- Moving end stop for a robot's first axis. A block on the turning part pushes it sideways, so the axis can pass half a turn before it is stopped.
- Datum: middle of a fixed horizontal bar, 49.92 mm thick, 335 mm from the turning axis.
- It slides at least 40 mm each way, then meets a crash cartridge. The cartridge faces stand at ±79 mm along the bar.
- A flat roof lies 40.5 mm below the bar's axis. The turret passes 53.5 mm above it.
- The block's nose has a 20 mm radius, centred 65 mm from the bar toward the axis, and flanks that taper 8°. It spans heights from −5.5 to 53.5 mm.
- Crash load: 90 kN along the bar, at the nose, while the cartridge gives up to 57 mm.
- Greased, in coolant mist. 300 needed yearly.

A compact lump has to take 90 kN off its centre line, so it is flame-cut from thick S355 plate and then bored. The profile is flat, and its cut edges need little accuracy.

The body is 70 mm long on the bar, which leaves 44 mm of travel to each cartridge. Its bore is 50 mm, for 0.08 mm of play, with at least 14 mm of steel round it. The plate is 80 mm thick, so the underside runs 0.5 mm above the roof. That keeps the slider from turning on the bar without a key. Rolled plate can be 2 mm over size, so the bore is set 40 mm from the underside and not at mid-thickness; any surplus then lies on top, where the turret leaves 13 mm.

A tongue reaches 90 mm toward the axis and overlaps the block by about 45 mm in height. It is 36 mm wide at the root and tapers 8° like the block, so the rounded nose bears on its flank and not on its tip. The nose first bears about 23 mm from the root, but it swings away from the bar as the cartridge gives, and ends about 32 mm from the root. It bears on the tongue's upper 45 mm only. If these took the load alone: 90,000 × 32 / (45 × 36² / 6) = 296 MPa, still under the 325 MPa at which S355 of this thickness yields.

The model, in FreeCAD:

```python
"""Stop slider."""

import math
import FreeCAD as App
import Part
from FreeCAD import Vector

LEAD_IN = 0.8

STOP_BAR_D = 50
SLIDER_T = 80
SLIDER_LENGTH = 70
BLOCK_TAPER = math.radians(8)
SLIDER_BACK, SLIDER_FRONT, TONGUE_TIP, TONGUE_HALF = -40, 39, 90, 18  # from the bar toward axis 1; the tongue at its root
SLIDER_SIDE = [(SLIDER_BACK, SLIDER_LENGTH / 2, 4), (SLIDER_FRONT, SLIDER_LENGTH / 2, 4), (SLIDER_FRONT, TONGUE_HALF, 8),
               (TONGUE_TIP, TONGUE_HALF - (TONGUE_TIP - SLIDER_FRONT) * math.tan(BLOCK_TAPER), 8)]


def prism(points, height):
    """An upright prism, centred on z = 0, through (x, y, r); r rounds that corner."""
    wire = Part.makePolygon([Vector(x, y, -height / 2) for x, y, r in points + points[:1]])
    solid = Part.Face(wire).extrude(Vector(0, 0, height))
    for radius in sorted({r for x, y, r in points}):
        spots = [Vector(x, y, 0) for x, y, r in points if r == radius]
        edges = [e for e in solid.Edges if any(e.CenterOfMass.distanceToPoint(p) < 0.01 for p in spots)]
        solid = solid.makeFillet(radius, edges)
    return solid


def bore(d, length):
    """A fitting bore along y, centred on the origin, with a lead-in at both ends."""
    r, end = d / 2, length / 2
    points = [(0, -end), (r + LEAD_IN, -end), (r, -end + LEAD_IN), (r, end - LEAD_IN), (r + LEAD_IN, end), (0, end), (0, -end)]
    half_section = Part.Face(Part.makePolygon([Vector(x, y, 0) for x, y in points]))
    return half_section.revolve(Vector(0, 0, 0), Vector(0, 1, 0), 360)


slider = prism(SLIDER_SIDE + [(x, -y, r) for x, y, r in SLIDER_SIDE[::-1]], SLIDER_T)
slider = slider.cut(bore(STOP_BAR_D, SLIDER_LENGTH))

result = slider
Part.show(result)
```
